The part ties a carriage to one run of a toothed belt. It is closed on the belt at the bench and screwed to the carriage later. Datum: x = 0 at the belt's back with the teeth toward -x, z = 0 at the carriage's seat, y along the belt.

- Belt: XL, pitch 5.08 mm, 9.5 mm wide. Teeth are 1.27 mm high and 2.57 mm wide at the root; back and land together are 1.03 mm thick. Its lower edge runs at z 11.75.
- A flat steel plate, 26 mm long, closes the belt from behind with two M3 screws at y ±7.62, z 8.5.
- The carriage's sheet sends up two M3 screws at x -15, y ±7.62.
- Pull along the belt: up to 60 N, either way. The belt must not slip or creep.
- 100 a year, in damp air.

Teeth should carry the pull, with friction only as a help. The clamp has five grooves at 5.08 mm, so each tooth takes 12 N. They are 2.8 mm wide and 1.5 mm deep, a little larger than the tooth, and open at the top so that the belt drops in.

The screws pass below the belt. There a heel stands 0.90 mm proud of the grooved face, against a belt 1.03 mm thick. When the screws draw the plate onto the heel, the belt is squeezed by at most 0.13 mm, however hard they are turned.

The foot is 19 × 26 × 6 mm and lies under the belt. The pull acts 16.5 mm above the seat, so the foot screws, 15.24 mm apart, see 60 × 16.5 / 15.24 = 65 N of tension. The pull also runs 14.2 mm to the side of them. That twist puts 60 × 14.2 / 15.24 = 56 N on each screw across the belt, besides 30 N along it: 64 N of shear in all. Tightened to 1 N m, an M3 screw still clamps with some 1600 N under that tension, and at a friction of 0.15 this holds 240 N, so the foot doesn't shift.

It is milled from 6061: heel, grooves and the plate's threads from the belt's side, the step over the foot from the other, and the foot's threads from below. It is anodised.

The model, in CadQuery:

```python
"""Belt clamp."""

import cadquery as cq

BELT_PITCH = 5.08
BELT_W = 9.5
BELT_Z = 43.5
BELT_BACK = 0.78
BELT_LAND = 0.25
SIDE_H = 25
SHEET_T = 2
CLAMP_T = 6
CLAMP_L = 26
CLAMP_H = 22
CLAMP_HEEL = 11
CLAMP_FOOT = 19
CLAMP_FOOT_T = 6
CLAMP_SCREW_Y, CLAMP_SCREW_Z, CLAMP_FOOT_SCREW = 1.5 * BELT_PITCH, 8.5, 15
CLAMP_GROOVES, CLAMP_GROOVE_W, CLAMP_GROOVE_DEPTH, CLAMP_SQUEEZE = 5, 2.8, 1.5, 0.13
CLAMP_Z = SIDE_H + SHEET_T
CLAMP_STEP = BELT_BACK + BELT_LAND - CLAMP_SQUEEZE
CLAMP_TAP = 3

CLAMP_HOLES = [(side * CLAMP_SCREW_Y, CLAMP_SCREW_Z) for side in (-1, 1)]
CLAMP_FOOT_HOLES = [(-CLAMP_FOOT_SCREW, side * CLAMP_SCREW_Y) for side in (-1, 1)]
CLAMP_TEETH_Z = BELT_Z - BELT_W / 2 - CLAMP_Z
CLAMP_GROOVE_Y = [(k - CLAMP_GROOVES // 2) * BELT_PITCH for k in range(CLAMP_GROOVES)]

PROFILE = [
    (0, 0),
    (0, CLAMP_HEEL),  # the screws draw this heel home; it is a little lower than the belt is thick
    (-CLAMP_STEP, CLAMP_HEEL),
    (-CLAMP_STEP, CLAMP_H),
    (-CLAMP_STEP - CLAMP_T, CLAMP_H),
    (-CLAMP_STEP - CLAMP_T, CLAMP_FOOT_T),
    (-CLAMP_FOOT, CLAMP_FOOT_T),
    (-CLAMP_FOOT, 0),
]

grooves = (
    cq.Workplane("YZ")
    .pushPoints([(y, CLAMP_H) for y in CLAMP_GROOVE_Y])
    .slot2D(2 * (CLAMP_H - CLAMP_TEETH_Z) + CLAMP_GROOVE_W, CLAMP_GROOVE_W, 90)
    .extrude(-CLAMP_STEP - CLAMP_GROOVE_DEPTH)
)
holes = cq.Workplane("YZ").pushPoints(CLAMP_HOLES).circle(CLAMP_TAP / 2).extrude(-CLAMP_STEP - CLAMP_T)
foot_holes = cq.Workplane("XY").pushPoints(CLAMP_FOOT_HOLES).circle(CLAMP_TAP / 2).extrude(CLAMP_FOOT_T)

clamp = (
    cq.Workplane("XZ")
    .polyline(PROFILE)
    .close()
    .extrude(CLAMP_L / 2, both=True)
    .cut(grooves)
    .cut(holes)
    .cut(foot_holes)
)

result = clamp
```
